- Carries a servo motor on its machine and holds the front bearing. Datum: mounting face z = 0, rearward positive; x right from behind, y up.
- Machine: 60 mm square flange, pilot 50 h7 standing 3 mm forward, four M4 bolts on a 70 mm circle at 45°.
- Frame: end face at z = 7.5, bore 55 H7, corners hollowed from 20 mm off centre; M3 threads at (-16.6, 26.4), (-26.4, -16.6), (16.6, -26.4), (26.4, 16.6). Joint sealed to IP67 by a 1 mm O-ring.
- Bearing: 32 mm outside, z = 3.6 to 12.6, must slide; a wave washer ahead of it needs 1.6 mm and pushes 50 N.
- Shaft: 14 mm, with an optional seal of 27 mm outside.
- Stator resin begins at z = 11.7 outside 38.8 mm diameter.
- Load: 367 N across the bearing, 1.91 N m torque.
- 60,000 a year.

The pilot, frame spigot and bearing seat must share one axis, the mounting face and the frame's face must lie square to it, and the O-ring groove and seal recess must be smooth, while the rest can stay rough. So I die-cast it in A380, machine those faces and drill the screw holes.

The flange ears are 6.5 mm thick. The M3 heads sit in notches 3.4 mm deep, which puts a 3 mm head 0.4 mm under the mounting face. The bearing seat has 0.02 mm of play so the ring slides, and its floor at z = 2 leaves 1.6 mm for the washer. At 367 N the seat pressure is under 2 MPa, so a boss wall that thins to 2.1 mm at its rim is enough.

Round the boss I core out a ring-shaped pocket to avoid a thick lump of metal, and tie boss to spigot with six webs. The boss stops at z = 11.6, short of the resin. The O-ring groove is 0.8 mm deep, for 20% squeeze. The seal recess is 27 mm, with a wide lead-in.

The model, in FreeCAD:

```python
"""Front bracket."""

import math
import FreeCAD as App
import Part
from FreeCAD import Vector

SIDE = 60  # across the flats
HALF = SIDE / 2
HOLLOW_AT = 20  # the corners are hollowed from here outward, for the mounting bolts
HOLLOW_R = 5
EAR_R = 3
EAR_NEAR, EAR_FAR = 16.6, 26.4  # the screw in an ear, from the two centre planes
FRAME_FROM = 7.5
TIE_SCREWS = [(-EAR_NEAR, EAR_FAR), (-EAR_FAR, -EAR_NEAR), (EAR_NEAR, -EAR_FAR), (EAR_FAR, EAR_NEAR)]  # M3, set like a pinwheel
M3, M4 = 3, 4
CLEAR = {M3: 3.4, M4: 4.5}
LEAD = 0.3  # lead-in chamfer of bores, spigots and journals
STATOR_D = 55  # frame bore, H7
STOCK = 0.4  # machining stock
CAST_DRAFT, CAST_R = 2, 0.6
FLANGE_T, FLANGE_R, FLANGE_EDGE = 6.5, 4.5, 0.35
EAR_EDGE, EAR_SLOPE, EAR_BLEND = 0.5, 35, 0.5  # the ears' broken rear edge, and their blend into the body
FRONT_PARTING = FLANGE_T - EAR_EDGE
BOLT_CIRCLE = 70  # 60 mm servo flange: four M4 bolts
PILOT_D, PILOT_H, PILOT_EDGE = 50, 3, 0.5  # 60 mm servo flange: pilot 50 h7
NOTCH_R, NOTCH_DEEP, NOTCH_DRAFT, NOTCH_ROOT_R = 3.25, 3.4, 5, 0.5
RECESS_D, RECESS_FLOOR = 27, 1  # seat of the optional oil seal
RECESS_MOUTH, RECESS_LEAD = 29.4, 2
OPENING_D = 18
FRONT_SEAT_FROM, FRONT_BOSS_D, FRONT_BOSS_TO = 2, 37, 11.6
POCKET_FLOOR, POCKET_R = 2.2, 1.5  # cored room round the front bearing
WEB_COUNT, WEB_TURN, WEB_T, WEB_TO = 6, 15, 1.8, 8.5
SPIGOT_L, SPIGOT_BORE, SPIGOT_PLAY = 2.7, 49.6, 0.03
GROOVE_W = 1.3
GROOVE_DEEP = 0.8
FRONT_BEARING = (15, 32, 9, 20.4)  # 6002-2RS
SEAT_PLAY = 0.02  # the front outer ring slides
ORIGIN, AXIS = Vector(0, 0, 0), Vector(0, 0, 1)


def tan(degrees):
    return math.tan(math.radians(degrees))


def polar(radius, degrees):
    return radius * math.cos(math.radians(degrees)), radius * math.sin(math.radians(degrees))


def turned(corners, degrees):
    """Corners (x, y) or (x, y, radius), turned about the axis."""
    c, s = polar(1, degrees)
    return [(x * c - y * s, x * s + y * c, *rest) for x, y, *rest in corners]


def all_round(corners, count=4):
    return [corner for k in range(count) for corner in turned(corners, 360 * k / count)]


def outline(corners, z=0, inset=0):
    """The wire through corners (x, y) or (x, y, radius), counterclockwise, drawn in by the inset."""
    points, bends = [Vector(corner[0], corner[1], z) for corner in corners], []
    for k, point in enumerate(points):
        radius = corners[k][2] if len(corners[k]) > 2 else 0
        back = (points[k - 1] - point).normalize()
        on = (points[(k + 1) % len(points)] - point).normalize()
        half = back.getAngle(on) / 2
        middle = (back + on).normalize()
        turn = 1 if on.cross(back).z > 0 else -1  # -1 at a hollow corner
        tip = point + middle * (turn * inset / math.sin(half))
        if radius:
            radius -= turn * inset
        crown = tip + middle * (radius / math.sin(half) - radius)
        bends.append((tip + back * (radius / math.tan(half)), crown, tip + on * (radius / math.tan(half))))
    edges = []
    for before, (start, crown, end) in zip(bends[-1:] + bends, bends):
        if (start - before[2]).Length > 1e-6:
            edges.append(Part.LineSegment(before[2], start).toShape())
        if (end - start).Length > 1e-6:
            edges.append(Part.Arc(start, crown, end).toShape())
    return Part.Wire(edges)


def drafted(corners, z, height, draft):
    """A prism from z, up or down by the height, that narrows by the draft."""
    return Part.makeLoft([outline(corners, z), outline(corners, z + height, abs(height) * tan(draft))], True, True)


def revolved(corners):
    """A half section (radius, z), revolved about the axis."""
    face = Part.Face(outline(corners)).rotated(ORIGIN, Vector(1, 0, 0), 90)
    return face.revolve(ORIGIN, AXIS, 360)


def edges_at(shape, z):
    return [e for e in shape.Edges if abs(e.CenterOfMass.z - z) < 0.01]


BOLTS = all_round([polar(BOLT_CIRCLE / 2, 45)])


def body_corners(half=HALF, hollow=HOLLOW_AT):
    return all_round([(half, hollow, EAR_R), (hollow, hollow, HOLLOW_R + HOLLOW_AT - hollow), (hollow, half, EAR_R)])


def spigot_corners(diameter, face, way):
    """A spigot from its O-ring groove at the face out to its end; way is 1 rearward or -1 forward."""
    crest, root = (diameter - SPIGOT_PLAY) / 2, diameter / 2 - GROOVE_DEEP
    return [(root, face), (root, face + way * GROOVE_W), (crest, face + way * GROOVE_W), (crest, face + way * (SPIGOT_L - LEAD)), (crest - LEAD, face + way * SPIGOT_L)]


def slot(radius, z):
    """The outline of a notch, from a screw at the origin out along x."""
    far = 2 * NOTCH_R
    a, b = Vector(0, -radius, z), Vector(far, -radius, z)
    c, d = Vector(far, radius, z), Vector(0, radius, z)
    return Part.Wire([
        Part.LineSegment(a, b).toShape(),
        Part.Arc(b, Vector(far + radius, 0, z), c).toShape(),
        Part.LineSegment(c, d).toShape(),
        Part.Arc(d, Vector(-radius, 0, z), a).toShape(),
    ])


def front_casting():
    """The front bracket as it leaves the die, which parts at the rear edge of the ears."""
    flange = all_round([(HALF, HALF, FLANGE_R)])
    casting = drafted(flange, FRONT_PARTING, -FRONT_PARTING - STOCK, CAST_DRAFT)
    casting = casting.makeChamfer(FLANGE_EDGE + STOCK, edges_at(casting, -STOCK))
    casting = casting.fuse(drafted(flange, FRONT_PARTING, EAR_EDGE, EAR_SLOPE)).removeSplitter()
    casting = casting.fuse(drafted(body_corners(), FRONT_PARTING, FRAME_FROM + STOCK - FRONT_PARTING, CAST_DRAFT)).removeSplitter()
    # the blends at the roots of the ears
    blend = drafted(body_corners(HALF, HOLLOW_AT + EAR_BLEND), FLANGE_T, EAR_BLEND + 0.1, 45)
    blend = blend.common(drafted(flange, FRONT_PARTING, EAR_EDGE + 2 * EAR_BLEND, EAR_SLOPE))
    casting = casting.fuse(blend).removeSplitter()

    notch_h = NOTCH_DEEP + 2 * STOCK
    notch = Part.makeLoft([slot(NOTCH_R, NOTCH_DEEP), slot(NOTCH_R + notch_h * tan(NOTCH_DRAFT), NOTCH_DEEP - notch_h)], True, True)
    notch = notch.makeFillet(NOTCH_ROOT_R, edges_at(notch, NOTCH_DEEP))
    for x, y in TIE_SCREWS:  # notches for the screw heads, open to the nearer edge
        way = 90 * round(math.degrees(math.atan2(y, x)) / 90)
        place = App.Placement(Vector(x, y, 0), App.Rotation(AXIS, way))
        casting = casting.cut(notch.transformed(place.toMatrix()))

    pilot, spigot, boss = PILOT_D / 2 + STOCK, STATOR_D / 2 + STOCK, FRONT_BOSS_D / 2
    spigot_end, boss_end, lean = FRAME_FROM + SPIGOT_L + STOCK, FRONT_BOSS_TO + STOCK, tan(2 * CAST_DRAFT)
    casting = casting.fuse(revolved([(0, -PILOT_H), (pilot - STOCK - PILOT_EDGE, -PILOT_H), (pilot, -PILOT_H + STOCK + PILOT_EDGE), (pilot + lean * PILOT_H, 0), (0, 0)]))
    casting = casting.fuse(revolved([(0, FLANGE_T), (spigot + 1.5, FLANGE_T), (spigot + 1.5, FRAME_FROM + STOCK), (spigot + lean * SPIGOT_L, FRAME_FROM + STOCK, CAST_R),
                                     (spigot, spigot_end), (boss, spigot_end), (boss, boss_end), (0, boss_end)]))
    casting = casting.removeSplitter()

    slope = tan(CAST_DRAFT + 1) * (boss_end - POCKET_FLOOR)
    pocket = revolved([(boss + slope - STOCK, POCKET_FLOOR, POCKET_R), (SPIGOT_BORE / 2 - slope, POCKET_FLOOR, POCKET_R), (SPIGOT_BORE / 2, boss_end), (boss - STOCK, boss_end)])
    near, far = boss - 1, SPIGOT_BORE / 2 + 1
    webs = []
    for k in range(WEB_COUNT):
        corners = turned([(near, -WEB_T / 2), (far, -WEB_T / 2), (far, WEB_T / 2), (near, WEB_T / 2)], WEB_TURN + 360 * k / WEB_COUNT)
        web = drafted(corners, WEB_TO, -WEB_TO, -2 * CAST_DRAFT)
        webs.append(web.makeFillet(CAST_R, edges_at(web, WEB_TO)))
    webs = Part.makeCompound(webs)
    cored = pocket.cut(webs)
    joints = []  # where the webs meet the walls and the floor of the pocket
    for e in cored.Edges:
        middle = Part.Vertex(e.valueAt((e.FirstParameter + e.LastParameter) / 2))
        if middle.distToShape(webs)[0] < 0.001 and middle.distToShape(pocket.Shells[0])[0] < 0.001:
            joints.append(e)
    casting = casting.cut(cored.makeFillet(CAST_R, joints))

    seat, recess, opening = FRONT_BEARING[1] / 2 - STOCK, RECESS_D / 2 - STOCK, OPENING_D / 2 - STOCK
    casting = casting.cut(revolved([(0, -PILOT_H), (recess, -PILOT_H), (recess - STOCK, RECESS_FLOOR - STOCK, 0.8), (opening, RECESS_FLOOR - STOCK), (opening - STOCK / 2, FRONT_SEAT_FROM + STOCK),
                                    (seat - slope, FRONT_SEAT_FROM + STOCK, 0.8), (seat, boss_end), (0, boss_end)]))
    for x, y in BOLTS:  # cored leads of the mounting holes
        casting = casting.cut(Part.makeCone(CLEAR[M4] / 2 - STOCK / 2, CLEAR[M4] / 2 - 3 * STOCK / 2, FLANGE_T + STOCK, Vector(x, y, -STOCK)))
    return casting


bracket = front_casting()
pilot, seat = (PILOT_D - 0.012) / 2, (FRONT_BEARING[1] + SEAT_PLAY) / 2
bracket = bracket.cut(revolved([(pilot, -PILOT_H), (SIDE, -PILOT_H), (SIDE, 0), (pilot, 0)]))  # mounting face and pilot
spigot_end, clear = FRAME_FROM + SPIGOT_L, SPIGOT_BORE / 2 - 2
bracket = bracket.cut(revolved([(SIDE, FRAME_FROM), *spigot_corners(STATOR_D, FRAME_FROM, 1), (clear, spigot_end), (clear, FRONT_BOSS_TO), (0, FRONT_BOSS_TO), (0, SIDE), (SIDE, SIDE)]))
bracket = bracket.cut(revolved([(0, -PILOT_H), (RECESS_MOUTH / 2, -PILOT_H), (RECESS_D / 2, -PILOT_H + RECESS_LEAD), (RECESS_D / 2, RECESS_FLOOR, 0.2), (OPENING_D / 2, RECESS_FLOOR),
                                (OPENING_D / 2, FRONT_SEAT_FROM), (seat, FRONT_SEAT_FROM, 0.2), (seat, FRONT_BOSS_TO - 2 * LEAD), (seat + LEAD, FRONT_BOSS_TO), (0, FRONT_BOSS_TO)]))
for x, y in BOLTS:
    bracket = bracket.cut(Part.makeCylinder(CLEAR[M4] / 2, FLANGE_T, Vector(x, y, 0)))
    bracket = bracket.cut(Part.makeCone(CLEAR[M4] / 2 + 0.2, CLEAR[M4] / 2, 0.2, Vector(x, y, 0)))
for x, y in TIE_SCREWS:
    bracket = bracket.cut(Part.makeCylinder(CLEAR[M3] / 2, FRAME_FROM, Vector(x, y, 0)))

result = bracket
Part.show(result)
```
